The hand that winds a trailer jack holds this part, which has to spin on the crank's 11.9 mm steel rod while it is pushed with up to 150 N. Measured from its free end, the rod is straight for 72.7 mm and then bends away on an 18 mm centreline radius; an M8 screw in the end, with a head 16 mm across and 6 mm high, is tightened against the rod. It stays outdoors in rain and sun, and the yearly need is 10,000.

The part should be warm to hold, turn without a bearing and not rust, so it is moulded in black PP. It is 84 mm long for four fingers, and a barrel 30 mm across in the middle and 27 at the ends, so both halves of the outside have draft.

A solid body would sink as it cools. I core it out from the crank's end and leave six thin ribs that run on the rod. The bore is 12.2 mm at the outer end and opens to 13.5 with the core's draft.

A 3 mm wall at the outer end sits under the screw's head, in a recess 17 mm wide. The rod stands 0.5 mm through this wall, so the screw clamps the rod and the grip stays free. At the other end the ribs stop against the rod's bend, which will wear them a little.

The model, in CadQuery:

```python
"""Grip. Its crank end is at z = 0; the rod's free end comes to z = 78.5."""

from math import atan, radians, tan
import cadquery as cq

GRIP_L, GRIP_D, GRIP_END_D, GRIP_RECESS_D, GRIP_RECESS = 84, 30, 27, 17, 6
GRIP_BORE = 12.2
GRIP_WALL = 2.5
GRIP_RIB = 2
GRIP_RIBS = 6
GRIP_MOUTH = 2

end, floor = GRIP_END_D / 2, GRIP_L - GRIP_RECESS - 3
mouth = GRIP_BORE / 2 + (GRIP_L - GRIP_RECESS - GRIP_MOUTH) * tan(radians(0.5))

# a barrel, with draft from its middle
half, drop = GRIP_L / 2, GRIP_D / 2 - end
bulge = tan((atan(drop / half) - radians(0.8)) / 2) / 2  # sagitta over chord
arc_x, arc_z = (GRIP_D / 2 + end) / 2 + bulge * half, half / 2 + bulge * drop

grip = (
    cq.Workplane("XZ")
    .moveTo(end, 0)
    .threePointArc((arc_x, half - arc_z), (GRIP_D / 2, half))
    .threePointArc((arc_x, half + arc_z), (end, GRIP_L))
    .lineTo(GRIP_RECESS_D / 2 + 0.2, GRIP_L)
    .lineTo(GRIP_RECESS_D / 2, GRIP_L - GRIP_RECESS)
    .lineTo(GRIP_BORE / 2, GRIP_L - GRIP_RECESS)
    .lineTo(mouth, GRIP_MOUTH)
    .lineTo(end - GRIP_WALL, GRIP_MOUTH)
    .lineTo(end - GRIP_WALL + 0.5, 0)
    .close()
    .revolve(360, (0, 0, 0), (0, 1, 0))
    .faces("<Z or >Z")
    .edges(cq.selectors.RadiusNthSelector(-1))
    .fillet(1)
)

# cored out between ribs that run on the rod
core = (
    cq.Sketch()
    .circle(end - GRIP_WALL)
    .circle(GRIP_BORE / 2 - 1, mode="s")
    .parray(GRIP_D / 2, 0, 360, GRIP_RIBS)
    .rect(GRIP_D, GRIP_RIB - 0.6, mode="s")
    .reset()
)
cores = (
    cq.Workplane("XY", origin=(0, 0, GRIP_MOUTH))
    .placeSketch(core)
    .extrude(floor - GRIP_MOUTH, taper=0.5)
)

result = grip.cut(cores)
```
